This plate is the inboard side of an underwater crawler's track module and carries all its parts; positions are x from mid-length / y above ground, in mm. On the belt side it holds pins with M3 threads at ±64/131, ±95/131, ±96/73, ±18/90, ±9/41, ±9/50, ±166/93, ±173/56, ±190/75, 0/17, ±70/17, ±124/16, ±135/16, ±166/110 and ±178/110, an M4-threaded roller axle at 0/121, and an idler axle at 208/99 with M3 threads 10 apart along x that must slide 6; inboard it holds a drive at -208/99 (24 pilot, four M3 on 33 at 45°), blocks with M3 threads at ±67.5/69 and ±84.5/69, posts with M4 threads at y 84 and 104 (x 0 and ±100, or 0 and ±148), an anode on an M4 screw at 0/61, and, in modules with posts at ±100, four 8 mm tie rods that M3 studs join through the plate to the pins at ±166/110 and ±178/110. The belt's outer tips pass 27.4 from both wheel axes and touch y 0, each wheel pulls with up to 400 N, gritty sea water surrounds it, and 15 are needed yearly.

The plate must hold many parts in line and not trap grit. I cut it from 4 mm aluminium 6061-T6 by laser, then drill and countersink it, and hard anodise it against the sea. The anode works only on bare metal, so its hole, drawn at the thread's 4 mm, is drilled 3.3 mm and tapped M4 after anodising. An M4 countersink is 2.2 mm deep, so 4 mm leaves 1.8 mm under the head; 3 mm would leave only 0.8.

Apart from the idler's and the anode's screws, heads sit flush on whichever side faces away from the threaded part. Where tie rods are fitted, studs take the place of four screws, and each rod's 8 mm end bears on the rim round a 6.7 mm countersink. Both post patterns are drilled in every plate, so one piece suits either kind of module. The idler's slot has its end centres 16 mm apart: 10 for the screws and 6 for tensioning.

Twelve windows let grit fall out and a hose reach in. The ends have a radius of 26.5 mm, just inside the belt's tips, and the bottom edge stays 4 mm off the ground. The drive's pilot gets a 24.2 mm hole.

CAD program (CadQuery, mm):

```python
"""Inner plate. One hole pattern serves the long and the cross tracks."""

import math
import cadquery as cq

SIDES = (-1, 1)
CLEARANCE = {3: 3.4, 4: 4.5, 5: 5.5, 6: 6.6, 8: 9}
SUNK_HEAD = 2.24  # ISO 10642 head, in diameters
PLATE_T = 4
PLATE_BOTTOM = 4
PLATE_END_R = 26.5
PLATE_TOP = [(128, 125.5, 30), (99, 142, 10), (60, 142, 8), (42, 111, 22), (11, 111, 4), (9, 130, 8)]
POCKET_R = 2.5
POCKETS = [[(15, 79), (15, 28), (92, 77)], [(10, 12), (60, 12), (88, 66)], [(96, 63), (78, 12), (116, 12)], [(104, 62), (125, 24), (153, 36)],
           [(108, 70), (156, 42), (172, 68)], [(104, 78), (166, 84), (104, 112)], [(90, 83), (90, 112), (30, 86)]]
INNER_WINDOWS = [[(15, 79), (15, 28), (58, 56), (58, 78)], [(10, 12), (60, 12), (80, 56)], *POCKETS[2:5], POCKETS[6]]  # grit falls out through them, and a hose gets in
AXLE_X, AXLE_Y, KNEE_X, KNEE_R = 208, 99, 132, 13
ROAD_X = (-70, 0, 70)
ROAD_Y = 17
SHOE_PINS = [(124, 16), (135, 16)]
TOP_ROLLER_Y = 121
IDLER_SCREWS = 10
TENSION_TRAVEL = 6
SPACER_SPOTS = [(s * x, y) for s in SIDES for x, y in ((64, 131), (95, 131), (96, 73), (18, 90), (9, 41), (9, 50), (166, 93), (173, 56), (190, 75))]
POST_SCREW_Y = (84, 104)
POST_X, HANGER_X = (-100, 0, 100), (-148, 0, 148)
TIE_SPOTS = [(s * x, 110) for s in SIDES for x in (166, 178)]
ANODE_Y = 61
ANODE_THREAD = 4
PILOT_D = 24
HEAD_PCD = 33
DECK_Z = 237
LIFT_X = 76
LIFT_TRAVEL = 135
BUSH_FLANGE = 1
FRAME_T = 5
NUT_H = 16
FRAME_Z = DECK_Z - BUSH_FLANGE - FRAME_T
STEP_BLOCK, STEP_SCREWS = (26, 19, 20), 17
STEP_TOP = FRAME_Z - NUT_H - LIFT_TRAVEL - BUSH_FLANGE


def sunk(m):
    """Hole diameter, head diameter and head angle for a countersunk screw."""
    return CLEARANCE[m], SUNK_HEAD * m, 90


def rounded(corners, r=0):
    """An outline through corners (x, y), each rounded by its third number or by r."""
    spots = [cq.Vector(c[0], c[1]) for c in corners]
    outline = cq.Workplane("XY")
    for k, spot in enumerate(spots):
        radius = corners[k][2] if len(corners[k]) > 2 else r
        back, on = (spots[k - 1] - spot).normalized(), (spots[(k + 1) % len(spots)] - spot).normalized()
        half = math.acos(back.dot(on)) / 2
        start, end = [spot + way * (radius / math.tan(half)) for way in (back, on)]
        middle = spot + (back + on).normalized() * (radius / math.sin(half) - radius)
        outline = outline.lineTo(start.x, start.y) if k else outline.moveTo(start.x, start.y)
        outline = outline.threePointArc((middle.x, middle.y), (end.x, end.y))
    return outline.close()


def flipped(corners):
    return [(-x, y, *r) for x, y, *r in corners][::-1]


AXLE_SPOTS = [(x, ROAD_Y) for x in ROAD_X]
PIN_SPOTS = SPACER_SPOTS + AXLE_SPOTS + [(s * x, y) for s in SIDES for x, y in SHOE_PINS]
STEP_SCREW_Y = STEP_TOP - STEP_BLOCK[2] / 2
STEP_SPOTS = [(s * LIFT_X + t * STEP_SCREWS / 2, STEP_SCREW_Y) for s in SIDES for t in SIDES]
POST_SPOTS = [(x, y) for x in sorted({*POST_X, *HANGER_X}) for y in POST_SCREW_Y]


def track_plate(hand):
    """Both ends ramp up from the knees to the pulleys; an idler slot lies at the end without the drive."""
    run, rise = AXLE_X - KNEE_X, AXLE_Y - PLATE_BOTTOM - KNEE_R
    ramp = math.atan2(rise, run) - math.asin((PLATE_END_R - KNEE_R) / math.hypot(run, rise))
    half = [(KNEE_X + KNEE_R * math.tan(ramp / 2), PLATE_BOTTOM, KNEE_R), (AXLE_X + PLATE_END_R / math.tan(ramp / 2), AXLE_Y + PLATE_END_R, PLATE_END_R), *PLATE_TOP]
    return (
        rounded(half + flipped(half))
        .pushPoints([(hand * AXLE_X, AXLE_Y)])
        .slot2D(IDLER_SCREWS + TENSION_TRAVEL + CLEARANCE[3], CLEARANCE[3])
        .extrude(PLATE_T)
    )


hand = 1

plate = track_plate(hand)
for corners in [*INNER_WINDOWS, *map(flipped, INNER_WINDOWS)]:
    plate = plate.cut(rounded(corners, POCKET_R).extrude(PLATE_T))

# Screws from below; their pattern is symmetric about x = 0
plate = (
    plate.copyWorkplane(cq.Workplane("back"))
    .pushPoints(PIN_SPOTS + TIE_SPOTS)
    .cskHole(*sunk(3))
    .pushPoints([(0, TOP_ROLLER_Y)])
    .cskHole(*sunk(4))
    .pushPoints([(0, ANODE_Y)])
    .hole(ANODE_THREAD)
)

# Screws from above, and the drive
plate = (
    plate.copyWorkplane(cq.Workplane("XY", origin=(0, 0, PLATE_T)))
    .pushPoints(STEP_SPOTS)
    .cskHole(*sunk(3))
    .pushPoints(POST_SPOTS)
    .cskHole(*sunk(4))
    .center(-hand * AXLE_X, AXLE_Y)
    .hole(PILOT_D + 0.2)
    .polarArray(HEAD_PCD / 2, 45, 360, 4)
    .cskHole(*sunk(3))
)

result = plate
```
